- Hangs a safety laser scanner head down at a vehicle's corner.
- Datum: scanner axis; x points into its blind sector, which is 85° wide; heights are from the floor.
- The scanner hangs from a round plate, 100 mm across, whose top is at 286. Three M6 levelling studs rise from it at (−30, 0), (36, −24) and (36, 24) and end at 315. Each is locked by a nut above and one below this part; screw heads on the plate reach 292.
- A cable leaves upward on the axis, through a standard bush for a 22 mm hole.
- Base: steel chassis plate, top at 180.
- The beam at 192 must stay free outside the blind sector, and steady to 8 mm at 3 m.
- Room: below 330.
- Hanging mass 1.5 kg, shaken by floor joints.
- 80 a year.

Only the blind sector may hold a support, so the bracket is an inverted L with a single leg there. At 80 mm from the axis a leg 70 mm wide covers 47° of the 85°.

It is one strip of 5 mm S235, laser cut, bent once at 5 mm inside radius, and welded upright to the chassis plate. The roof's underside is at 300 mm, which leaves 8 mm over the screw heads and room for the lower nuts.

Stiffness sets the thickness. The 15 N load bends leg and roof by about 0.07°, or 4 mm at 3 m. Levelling removes the steady part, and a jolt of 1 g adds as much again for a moment. At 3 mm thickness it would be 4.6 times as much, beyond the 8 mm allowed.

The stud holes are 7 mm, so the studs can lean slightly as the scanner is levelled. The cable hole is 22 mm.

The model, in build123d:

```python
"""Scanner bracket."""

from dataclasses import dataclass
from functools import cache
from math import atan2, cos, sin, tan
from build123d import *

PITCH = {3: 0.5, 4: 0.7, 5: 0.8, 6: 1, 8: 1.25, 10: 1.5, 12: 1.75}
TAP_DRILL = {3: 2.5, 4: 3.3, 5: 4.2, 6: 5, 8: 6.8, 10: 8.5, 12: 10.2}


@dataclass
class Holes:
    """A pattern of like holes, drilled into a plane from its outside."""
    plane: Plane
    points: list
    d: float
    depth: float
    kind: str = "drill"  # drill, ream, bore, tap, or flat for a counterbore
    through: bool = True
    fine: float = 0  # the pitch, if it isn't the coarse one
    sink: float = 0  # chamfer of the mouth

    pitch = property(lambda h: h.fine or PITCH[h.d])
    tap_drill = property(lambda h: round(h.d - h.fine, 1) if h.fine else TAP_DRILL[h.d])

    @property
    def drilled(self):
        return self.depth + 3 * self.pitch if self.kind == "tap" and not self.through else self.depth


DOWN = (Align.CENTER, Align.CENTER, Align.MAX)


def drill(patterns):
    """Cuts the patterns into the part that is being built."""
    for h in patterns:
        with Locations(*[h.plane.location * Pos(x, y) for x, y in h.points]):
            Cylinder(h.d / 2, h.depth, align=DOWN, mode=Mode.SUBTRACT)
            if h.drilled > h.depth:
                Cylinder(h.tap_drill / 2, h.drilled, align=DOWN, mode=Mode.SUBTRACT)
            if h.sink:
                Cone(h.d / 2, h.d / 2 + h.sink, h.sink, align=DOWN, mode=Mode.SUBTRACT)


LEDGE = 180
SCAN_PLANE = 192
SCANNER_BEAM = 88
SCANNER_HOLE = 22


@dataclass(frozen=True)
class Fold:
    """A bent section: corners (x, y, inside radius) of one face, with the metal on their left."""
    corners: tuple
    t: float


def shifted(corners, by, closed=False):
    """The corners moved to their left, each with its turning angle."""
    out, count = [], len(corners)
    for k, (x, y, *_) in enumerate(corners):
        before, after = corners[k - 1], corners[(k + 1) % count]
        coming, going = atan2(y - before[1], x - before[0]), atan2(after[1] - y, after[0] - x)
        if not closed:
            coming, going = (going if k == 0 else coming), (coming if k == count - 1 else going)
        turn = atan2(sin(going - coming), cos(going - coming))
        way, far = coming + turn / 2, by / cos(turn / 2)
        out.append((Vector(x - far * sin(way), y + far * cos(way)), coming, turn))
    return out


def rounded_line(corners, by, radius_of, closed=False):
    """Draws the line that runs beside the corners, with an arc at each; returns its two ends."""
    ends = []
    for (p, way, turn), corner in zip(shifted(corners, by, closed), corners):
        leg = radius_of(corner, turn) * tan(abs(turn) / 2) if turn else 0
        coming, going = Vector(cos(way), sin(way)), Vector(cos(way + turn), sin(way + turn))
        ends.append((p - coming * leg, p + going * leg))
        if turn:
            TangentArc(*ends[-1], tangent=coming)
    for (_, a), (b, _) in zip(ends, ends[1:] + ends[:closed]):
        Line(a, b)
    return ends[0][0], ends[-1][1]


def fold_section(fold, plane=Plane.XY):
    with BuildSketch(plane) as sketch:
        with BuildLine():
            near, far = (rounded_line(fold.corners, by, lambda c, turn: c[2] + (fold.t - by if turn > 0 else by)) for by in (0, fold.t))
            Line(near[0], far[0])
            Line(near[1], far[1])
        make_face()
    return sketch.sketch


SCANNER_FOOT = SCAN_PLANE + SCANNER_BEAM
SCANNER_STUDS = [(-30, 0), (36, -24), (36, 24)]
SCANNER_ROOF = SCANNER_FOOT + 20
SCANNER_BRACKET = Fold(((-42, SCANNER_ROOF), (80, SCANNER_ROOF, 5), (80, LEDGE)), 5)


@cache
def make_scanner_bracket():
    """Its leg stands in the scanner's dead sector; y is the height above the floor."""
    t = SCANNER_BRACKET.t
    top = Plane((0, SCANNER_ROOF + t, 0), (1, 0, 0), (0, 1, 0))
    with BuildPart() as bracket:
        extrude(fold_section(SCANNER_BRACKET), 35, both=True)
        drill([Holes(top, SCANNER_STUDS, 7, t), Holes(top, [(0, 0)], SCANNER_HOLE, t)])
    return bracket.part


result = make_scanner_bracket()
```
